This panel carries the instruments behind a cabinet's window. Measure from the middle of the cabinet's lower front edge: x right, y back, z up.

The roof's underside is at z = 569.5, with M4 nuts at x = -170, 25 and 250, y = 65. Screws go in from below, through the door opening (x ±272, z 34 to 536). The window spans x -218 to 226, z 351 to 486.

To carry:
- two 230 V temperature controllers for 45 mm square cut-outs, at x = -55 and 5, z = 364, reaching 84 mm back
- two 220 mm top-hat rails centred on x = 150, at z = 362 and 452, with M4 screws 190 mm apart

Wires must pass to the back through a grommet for a 40 mm hole. Terminals on the rear wall reach up to z = 265 and must stay open to a screwdriver from the door. The panel gets an earth lead of its own. Someone will press the controllers' keys with 20 N. Two panels a year.

Only the roof offers fixings, so the panel hangs from it: a flat sheet with one flange folded forward at the top. Laser-cut and folded steel suits two a year, and powder coat finishes it.

The sheet is 504 mm wide and ends at z = 277, which leaves the rear terminals in plain view below it. The 35 mm flange has three 4.5 mm holes under the roof nuts.

Thickness follows from the push on the keys. They sit 205 mm below the flange, and the lower edge is free. In 2 mm steel, 20 N bends the sheet by 20 × 205³ / (3 × 210,000 × 336) = 0.8 mm. In 1.5 mm it would be 1.9 mm, which feels loose.

The cut-outs are 45 mm square. Four 5.4 mm holes take pressed-in M4 nuts for the rails, so nobody has to hold a nut behind the panel. The 40 mm wire hole sits at x = -10, z = 470, above the controllers.

The earth lead gets a stud of its own, because the powder coat keeps the roof screws from earthing the panel surely. Without the stud, a loose 230 V wire could make the panel live while someone presses the keys. A 5 mm hole at x = -120, z = 300 takes a pressed-in M5 stud that points back, with the steel around it masked from the coat. It sits 23 mm above the lower edge, where a spanner reaches its nut from below.

The model, in FreeCAD:

```python
"""Instrument panel."""

import FreeCAD as App
import Part
from FreeCAD import Vector
import math

X, Y, Z = Vector(1, 0, 0), Vector(0, 1, 0), Vector(0, 0, 1)
CLEAR = {3: 3.4, 4: 4.5, 5: 5.5, 6: 6.6, 8: 9}
CLINCH = {3: (4.2, 6.3, 1.5), 4: (5.4, 7.9, 2), 6: (8.7, 11, 4)}  # hole, body and height of self-clinching nuts


def both(half, middle=0):
    return (middle - half, middle + half)


def grid(xs, ys, zs):
    """Every point of these coordinates; each is one number or several."""
    xs, ys, zs = (v if isinstance(v, (tuple, list)) else (v,) for v in (xs, ys, zs))
    return [Vector(x, y, z) for x in xs for y in ys for z in zs]


SHEET = 1.5
CAB_H = 571
PANEL_T, PANEL_X, PANEL_Y, PANEL_LOW, PANEL_FLANGE = 2, (-202, 302), 85, 277, 35
PANEL_SCREWS = grid((-170, 25, 250), PANEL_Y - 20, CAB_H)  # put in from below, through the door
METER_X, METER_Z, METER_HOLE = (-55, 5), 364, 45  # DIN 43700 cut-out
RELAY_Z = 452
PLC_X = 150
PLC_Z = 362
SHORT_DIN = 220
DIN_END = 15
PANEL_WAY = Vector(-10, PANEL_Y, 470)
GROMMET_HOLE = 40
PANEL_HOLES = grid(both(SHORT_DIN / 2 - DIN_END, PLC_X), PANEL_Y, (PLC_Z, RELAY_Z))
PANEL_EARTH_HOLE = [Vector(-120, PANEL_Y, 300)]  # for a pressed-in M5 stud; the steel around it is masked from the coat


def block(xs, ys, zs):
    return Part.makeBox(xs[1] - xs[0], ys[1] - ys[0], zs[1] - zs[0], Vector(xs[0], ys[0], zs[0]))


def rods(d, points, along, length):
    return [Part.makeCylinder(d / 2, length, p, along) for p in points]


def fold(xs, y, zs, t, height):
    """Sheet with its face at y, and a flange of this height at the top, bent at an inside radius of t."""
    bend_y, bend_z = y - 2 * t, zs[1] - 2 * t

    def at(y, z):
        return Vector(xs[0], y, z)

    def on_bend(r, angle):
        a = math.radians(angle)
        return at(bend_y + r * math.cos(a), bend_z + r * math.sin(a))

    outer = [on_bend(2 * t, a) for a in (0, 45, 90)]
    inner = [on_bend(t, a) for a in (90, 45, 0)]
    profile = Part.Wire([
        Part.LineSegment(at(y, zs[0]), outer[0]).toShape(),
        Part.Arc(*outer).toShape(),
        Part.LineSegment(outer[2], at(y - height, zs[1])).toShape(),
        Part.LineSegment(at(y - height, zs[1]), at(y - height, zs[1] - t)).toShape(),
        Part.LineSegment(at(y - height, zs[1] - t), inner[0]).toShape(),
        Part.Arc(*inner).toShape(),
        Part.LineSegment(inner[2], at(y - t, zs[0])).toShape(),
        Part.LineSegment(at(y - t, zs[0]), at(y, zs[0])).toShape(),
    ])
    return Part.Face(profile).extrude(X * (xs[1] - xs[0]))


panel = fold(PANEL_X, PANEL_Y + PANEL_T, (PANEL_LOW, CAB_H - SHEET), PANEL_T, PANEL_FLANGE)
cuts = [block(both(METER_HOLE / 2, x), both(5, PANEL_Y), both(METER_HOLE / 2, METER_Z)) for x in METER_X]
cuts += rods(GROMMET_HOLE, [PANEL_WAY], Y, PANEL_T)
cuts += rods(CLEAR[4], PANEL_SCREWS, -Z, SHEET + PANEL_T)
cuts += rods(CLINCH[4][0], PANEL_HOLES, Y, PANEL_T)
cuts += rods(5, PANEL_EARTH_HOLE, Y, PANEL_T)

result = panel.cut(cuts)
Part.show(result)
```
